Lower body of a tabletop drawing robot; it carries everything else. Datum: z up from the table, x = y = 0 on the body's axis, face toward −y.

- Head shell: outer radius 55.3, wall 2.4, meets it at z 67.5.
- Tray: rests at z 70 on (±25, ±33.5). Screws 2.6 × 10 from below, 4.9 mm heads seated at z 68.
- Frame: rests at z 26.4 on (±36, −25) and (±35.5, 30.5), same screws from above.
- Cell: 43 g, 18.6 × 69 mm, along x at y 12, z 15.
- Charging board: underside z 18, 2.2 × 6.5 screws at (±13, 40.5). USB-C axis z 21.2, plug body 12.35 × 6.5, lamp at x 9.5.
- Arms: keep both sides free from y −24 to 31 above z 52.
- Face panel: sits inside the front edge, which peaks at y −34.8, z 73.4.
- Soles: 30 × 38 × 1 mm, at x ±20.5.
- Falls 75 cm. 100,000 a year.

A shell with this many supports, at 100,000 a year, is injection moulded. ABS with a 2.4 mm wall matches the head and takes knocks.

The arm openings run up to the open edge, so the mould's core forms them without slides. Their ends lean 3° so that core and cavity shut without scraping. The four towers are 9.4 mm across at the top and bored 5.8 mm from below, which leaves 2 mm under the screw heads.

The cell lies on saddles between end stops 71 mm apart. In a sideways fall it brings 0.043 kg × 9.81 × 0.75 m = 0.32 J against one of them, so two 1.2 mm ribs brace each stop to the wall.

The charging port is a recess for the plug's body. Its floor, about 1 mm thick, closes round the socket. One slide forms it and the lamp's hole beside it; nothing else needs a slide. A lip 1.1 mm thick and 2.2 mm high locates the head at the back. The soles sit in recesses 0.5 mm deep, so half their thickness stands proud.

CAD program (build123d, mm):

```python
"""Lower shell."""

import functools
import math
from build123d import *

UP = (Align.CENTER, Align.CENTER, Align.MIN)
CUT = Mode.SUBTRACT
DRAFT = 0.7
SLOPE = math.tan(math.radians(DRAFT))
SHUT_OFF = 3  # lean of the edges along which a mould's halves shut on each other
SHUT_SLOPE = math.tan(math.radians(SHUT_OFF))
PLATE = 2  # left under the screw heads in the towers
LEAD_IN = 0.3
PLAIN_PIN = 6  # the deepest hole without draft
FAR = 70  # beyond the body on every side
SMALL_L = 6.5
SMALL_PILOT = 1.75
SMALL_BOSS = 4.6
CASE_L = 10
CASE_PILOT = 2.1
CASE_CLEAR = 2.9
CASE_BOSS = 5.4
WALL = 2.4
BODY_R = 55.3
WAIST_Z = 66
BELLY = [(36, 5), (46.5, 10.3), (51.3, 17), (53.3, 25), (54.4, 37), (55, 51), (BODY_R, WAIST_Z)]
CROTCH_Z, CROTCH_RISE, HEM_R = 6.2, 0.23, 3  # the belly ends in a shallow V above the feet
FOOT_X, FOOT_W, FOOT_L, FOOT_R, FOOT_H, FOOT_BLEND = 20.5, 60, 68, 14, 21, 1.5
SOLE_Z, SOLE_W, SOLE_L, SOLE_T = 0.5, 30, 38, 1
SEAM_Z = 67.5  # head and lower shell part at the arm slots
LIP_Y, LIP_T, LIP_H = 35, 1.1, 2.2
SLOT_FRONT, SLOT_LOW, SLOT_HIGH, SLOT_R = -25, 49.5, 69.5, 1.8
SLOT_BACK = 32
CHIN = (-58, 67.2)
JAW = (-34.8, 73.4)
CHIN_R = 1.7
PORT_W, PORT_H, LAMP_X, LAMP_D = 13, 7, 9.5, 2  # admits a USB-C plug's 12.35 x 6.5 body
PORT_FLOOR_Y, PORT_FLOOR_T, USB_W, USB_H = 49.2, 1, 9.4, 3.7  # the recess's floor closes round a USB-C socket's 8.94 x 3.26 shell
FRAME_Z = 26.4
FRAME_SCREWS = [(36, -25), (35.5, 30.5)]
TOWERS = [(25, -33.5), (25, 33.5)]
TOWER_Z = 70
TOWER_D = 9.4
WELL_D = 5.8
CELL_D, CELL_L, CELL_Y, CELL_Z, SADDLE_X = 18.6, 69, 12, 15, 20  # 18650 with its protection board
BAY_D, BAY_L, BAY_STOP_W, BAY_STOP_TOP = 19.2, 71, 14, 18  # takes such packs up to 19 x 70
BOARD_T = 1.6
PORT_Y, PORT_Z, PORT_HOLE = 36, 18, (13, 4.5)
PORT_OUTLINE = [(17, -13), (17, 8), (8, 12)]
PORT_AXIS = PORT_Z + BOARD_T + 1.6


def both_sides(*points):
    return [(side * x, *rest) for x, *rest in points for side in (1, -1)]


PORT_SCREWS = both_sides((PORT_HOLE[0], PORT_Y + PORT_HOLE[1]))


def peg(d, root, tip, mode=Mode.ADD):
    """A round post or core pin along z: d across at its tip, and drafted from its root."""
    radii = d / 2 + abs(tip - root) * SLOPE, d / 2
    with Locations((0, 0, min(root, tip))):
        Cone(*(radii if root < tip else radii[::-1]), abs(tip - root), align=UP, mode=mode)


def fin(w, l, root, tip, mode=Mode.ADD, slope=SLOPE):
    """A rib or core blade along z: w by l at its tip, and drafted from its root."""
    grow = abs(tip - root) * slope
    with Locations(Location((0, 0, root), (90 if root < tip else -90, 0, 0))):
        Wedge(w + 2 * grow, abs(tip - root), l + 2 * grow, grow, grow, w + grow, l + grow, align=(Align.CENTER, Align.MIN, Align.CENTER), mode=mode)


def pilot(d, mouth, end):
    """A hole along z with a lead-in at its mouth; a deep one narrows inward, for draft."""
    depth = abs(end - mouth)
    with Locations(Location((0, 0, mouth), (0 if mouth < end else 180, 0, 0))):
        if depth > PLAIN_PIN:
            Cone(d / 2 + 0.03, d / 2 + 0.03 - 0.8 * SLOPE * depth, depth, align=UP, mode=CUT)
        else:
            Cylinder(d / 2, depth, align=UP, mode=CUT)
        Cone(d / 2 + LEAD_IN, d / 2, LEAD_IN, align=UP, mode=CUT)


def ring(points, arc=360, turn=0):
    """A solid of revolution about z from (radius, height) corners; an arc of it is centred on the direction turn."""
    with BuildPart(mode=Mode.PRIVATE) as solid:
        with BuildSketch(Plane.XZ.rotated((0, 0, turn - arc / 2))):
            Polygon(*points, align=None)
        revolve(axis=Axis.Z, revolution_arc=arc)
    return solid.part


def across(points):
    """A prism through the whole body from side to side, from (y, z) corners."""
    with BuildPart(mode=Mode.PRIVATE) as solid:
        with BuildSketch(Plane.YZ):
            Polygon(*points, align=None)
        extrude(amount=2 * FAR, both=True)
    return solid.part


def inset_curve(points, tangents, inset):
    """Points of a smooth profile with the given end tangents, moved inward."""
    curve = Edge.make_spline([Vector(*p) for p in points], [Vector(*t) for t in tangents])
    places = [curve.param_at_point(p) for p in points]
    return [(r - inset * curve.tangent_at(u).Y, z + inset * curve.tangent_at(u).X) for (r, z), u in zip(points, places)]


BELLY_TANGENTS = [(1, 0.3), (0.015, 1)]


def foot(inset):
    with BuildPart(mode=Mode.PRIVATE) as solid:
        with BuildSketch(Plane.XY.offset(SOLE_Z + inset)):
            SlotOverall(FOOT_L - 2 * inset, FOOT_W - 2 * inset, rotation=90)
        extrude(amount=FOOT_H - inset)
        fillet(solid.edges().group_by(Axis.Z)[0], FOOT_R - inset)
    return solid.part


@functools.cache
def belly(inset=0):
    """The lower body with its two feet, solid, to above the jaw."""
    points = inset_curve(BELLY, BELLY_TANGENTS, inset)
    top = (points[-1][0] + (0.15 if inset else -0.15), JAW[1] + 3)
    low = CROTCH_Z + inset
    with BuildPart(mode=Mode.PRIVATE) as solid:
        with BuildSketch(Plane.XZ.rotated((0, 0, 80))):
            with BuildLine():
                Spline(*points, tangents=BELLY_TANGENTS, tangent_scalars=(1, 1))
                Polyline(points[-1], top, (0, top[1]), (0, points[0][1]), points[0])
            make_face()
        revolve(axis=Axis.Z)
        with BuildSketch(Plane.XZ) as crotch:
            Polygon((0, low), (FAR, low + FAR * CROTCH_RISE), (FAR, 2 * FAR), (-FAR, 2 * FAR), (-FAR, low + FAR * CROTCH_RISE), align=None)
            fillet(crotch.vertices().sort_by(Axis.Y)[0], FOOT_W - inset)
        extrude(amount=FAR, both=True, mode=Mode.INTERSECT)
        fillet(solid.edges().filter_by(lambda e: e.bounding_box().max.Z < FOOT_H + inset and math.hypot((e @ 0.5).X, (e @ 0.5).Y) > FOOT_W / 2), max(HEM_R - inset, WALL / 2))
        with Locations(*both_sides((FOOT_X, 0))):
            add(foot(inset))
        fillet(solid.edges(Select.NEW), FOOT_BLEND + inset)
    return solid.part


def below_seam():
    return across([(FAR, -1), (FAR, SEAM_Z), (SLOT_FRONT, SEAM_Z), JAW, CHIN, (CHIN[0], -1)])


def arm_slots():
    lean = (SEAM_Z - SLOT_LOW) * SHUT_SLOPE
    with BuildPart(mode=Mode.PRIVATE) as solid:
        with BuildSketch(Plane.YZ) as window:
            Polygon((SLOT_FRONT + lean, SLOT_LOW), (SLOT_BACK - lean, SLOT_LOW), (SLOT_BACK, SEAM_Z), (SLOT_BACK, SLOT_HIGH), (SLOT_FRONT, SLOT_HIGH), (SLOT_FRONT, SEAM_Z), align=None)
            fillet(window.vertices().filter_by(lambda v: abs(v.Y - SEAM_Z) > 0.1), SLOT_R)
        extrude(amount=2 * FAR, both=True)
    return solid.part


def lip(gap):
    """The lower shell's locating lip round the back; with a gap, its rebate in the head."""
    inner = BODY_R - WALL - 4 * gap
    arc = 2 * math.degrees(math.acos((LIP_Y - 2 * gap) / BODY_R))
    outer = BODY_R - WALL + LIP_T + gap
    return ring([(inner + 0.06, SEAM_Z - 1), (outer + 0.05, SEAM_Z - 1), (outer, SEAM_Z + LIP_H + gap), (inner + 0.12, SEAM_Z + LIP_H + gap)], arc, 90)


def port_openings():
    """Through the back wall, for the charging plug and its lamp."""
    with BuildPart(mode=Mode.PRIVATE) as solid:
        with BuildSketch(Plane.XZ.offset(-BODY_R - WALL)):
            with Locations((0, PORT_AXIS)):
                RectangleRounded(PORT_W + 0.3, PORT_H + 0.3, 2.5)
                with Locations((LAMP_X, 0)):
                    Circle(LAMP_D / 2 + 0.1)
        extrude(amount=BODY_R + WALL - PORT_FLOOR_Y, taper=DRAFT)
        with BuildSketch(Plane.XZ.offset(-PORT_FLOOR_Y)):
            with Locations((0, PORT_AXIS)):
                RectangleRounded(USB_W, USB_H, 1.2)
                with Locations((LAMP_X, 0)):
                    Circle(LAMP_D / 2 - 0.05)
        extrude(amount=PORT_FLOOR_T + 0.5)
    return solid.part


with BuildPart() as inside:
    with Locations(*both_sides(*TOWERS)):  # towers for the four deep screws; they carry the board tray and the head
        peg(TOWER_D, 0, TOWER_Z)
    chamfer(inside.edges().group_by(Axis.Z)[-1], LEAD_IN)
    with Locations(*both_sides(*FRAME_SCREWS)):
        peg(CASE_BOSS, 0, FRAME_Z)
        pilot(CASE_PILOT, FRAME_Z, FRAME_Z - CASE_L - 1)
    with Locations(*PORT_SCREWS):
        peg(SMALL_BOSS, 0, PORT_Z)
        pilot(SMALL_PILOT, PORT_Z, PORT_Z - SMALL_L + 1)
    with Locations((0, PORT_Y + PORT_OUTLINE[0][1] + 1.5)):  # rest for the port board's inner edge
        fin(10, 1.4, 0, PORT_Z)
    with Locations(*both_sides((SADDLE_X, CELL_Y))):  # saddles for the cell
        fin(1.4, BAY_D + 2.4, 0, CELL_Z - 3)
    with Locations(Location((0, CELL_Y, CELL_Z + (BAY_D - CELL_D) / 2), (0, 90, 0))):
        Cylinder(BAY_D / 2, CELL_L, mode=CUT)
    with Locations(*both_sides((BAY_L / 2 + 0.7, CELL_Y))):  # the cell's end stops, each braced to the wall by two ribs against a drop
        fin(1.4, BAY_STOP_W, 0, BAY_STOP_TOP)
    with Locations(*both_sides(((BAY_L / 2 + 0.7 + BODY_R) / 2, CELL_Y))):
        with GridLocations(0, BAY_STOP_W - 4, 1, 2):
            fin(BODY_R - BAY_L / 2 - 0.7, 1.2, 0, BAY_STOP_TOP)
    with Locations((0, PORT_FLOOR_Y - PORT_FLOOR_T + 0.1 + WALL)):  # holds the port's recess
        fin(PORT_W + 2.6, 2 * WALL, 0, PORT_AXIS + PORT_H / 2 + 1.4)
    add(belly(WALL / 2), mode=Mode.INTERSECT)
with BuildPart() as shell:
    add(belly())
    add(below_seam(), mode=Mode.INTERSECT)
    fillet(shell.edges().filter_by(lambda e: (e @ 0.5).Y < JAW[0] - 1 and e.bounding_box().min.Z > WAIST_Z + 0.5), CHIN_R)
    add(belly(WALL), mode=CUT)
    add(arm_slots(), mode=CUT)
    add(lip(0))
    add(inside.part)
    with Locations(*both_sides(*TOWERS)):
        peg(WELL_D, 0, TOWER_Z - PLATE, CUT)
        Cylinder(CASE_CLEAR / 2, TOWER_Z + 1, align=UP, mode=CUT)
    with BuildSketch(Plane.XY.offset(SOLE_T)):  # recesses for the rubber soles
        with Locations(*both_sides((FOOT_X, 0))):
            SlotOverall(SOLE_L + 0.6, SOLE_W + 0.6, rotation=90)
    extrude(amount=-SOLE_T, mode=CUT)
    add(port_openings(), mode=CUT)

result = shell.part
```
